Once a turn, a steel flag under a turntable passes an inductive sensor. Design the piece that holds this sensor under the machine's base plate.

- Datum: the turntable's axis and the plate's underside.
- The flag's tip runs at 36 mm radius, 29 mm below the plate.
- The sensor is an M8x1 barrel, 30 mm long, with two thin nuts 13 mm across flats and 4 mm high. It lies level and points at the axis. Its range is 2 mm, so its face should stand about 1 mm from the flag and be adjustable.
- A belt guard's front wall stands 43 mm from the axis. The barrel passes through a slot in it; the holder stays outside.
- Fixing: two M4 threads in the plate's underside, 68 mm from the axis and 16 mm apart.
- Load: the 12 g sensor and a tug on its cable.
- Yearly need: 200.

Two faces are needed, one against the plate and one across the sensor, so an angle folded once from 2 mm sheet does it. It is laser cut from DC01 and zinc plated.

The upright face stands 50 mm from the axis. That leaves 7 mm to the guard's wall, enough for the 4 mm nut between them. The sensor's hole is 8.3 mm, 29 mm below the plate, and the two nuts set the gap to the flag along the barrel's thread. The sheet goes on to 40 mm, so the whole nut bears on it.

The foot runs 26 mm away from the turntable, with two 4.5 mm holes 18 mm behind the upright face. The screw heads stay clear of the bend, which has a 2 mm inside radius, and a driver reaches them from below beside the barrel. At 30 mm width both faces resist a tug on the cable.

The part in FreeCAD (millimetres):

```python
"""Sensor bracket. z = 0 is the plate's underside, y = 0 the upright's face toward the turntable, whose axis stands at y = 50."""

import math
import FreeCAD as App
import Part
from FreeCAD import Vector

SIDES = (-1, 1)
CLEAR = {2.5: 2.9, 3: 3.4, 4: 4.5, 5: 5.5, 6: 6.6, 8: 9}
PLATE_T = 12
SPINDLE_END_Z = -40
THIN_SHEET = 2
SENSOR_BRACKET = (30, 26, 40)
SENSOR_FOOT_PITCH = 16

SENSOR_SCREWS = [(s * SENSOR_FOOT_PITCH / 2, 8 - SENSOR_BRACKET[1]) for s in SIDES]
SENSOR_DROP = -PLATE_T - SPINDLE_END_Z + THIN_SHEET / 2


def folded(foot, drop, t, r, x):
    """A sheet's section: an upright and a foot, round a square bend of inside radius r."""
    def at(y, z):
        return Vector(x, y, z)

    bend = -(r + t)  # y and z of the bend's axis
    outer = bend + (r + t) * math.sqrt(0.5)
    inner = bend + r * math.sqrt(0.5)
    edges = [
        Part.LineSegment(at(0, -drop), at(0, bend)),
        Part.Arc(at(0, bend), at(outer, outer), at(bend, 0)),
        Part.LineSegment(at(bend, 0), at(-foot, 0)),
        Part.LineSegment(at(-foot, 0), at(-foot, -t)),
        Part.LineSegment(at(-foot, -t), at(bend, -t)),
        Part.Arc(at(bend, -t), at(inner, inner), at(-t, bend)),
        Part.LineSegment(at(-t, bend), at(-t, -drop)),
        Part.LineSegment(at(-t, -drop), at(0, -drop)),
    ]
    return Part.Face(Part.Wire([e.toShape() for e in edges]))


width, foot, drop = SENSOR_BRACKET
# hangs from z = 0
part = folded(foot, drop, THIN_SHEET, THIN_SHEET, -width / 2).extrude(Vector(width, 0, 0))
holes = [Part.makeCylinder(CLEAR[4] / 2, THIN_SHEET, Vector(x, y, -THIN_SHEET)) for x, y in SENSOR_SCREWS]
holes.append(Part.makeCylinder(8.3 / 2, THIN_SHEET, Vector(0, -THIN_SHEET, -SENSOR_DROP), Vector(0, 1, 0)))

result = part.cut(holes)
Part.show(result)
```
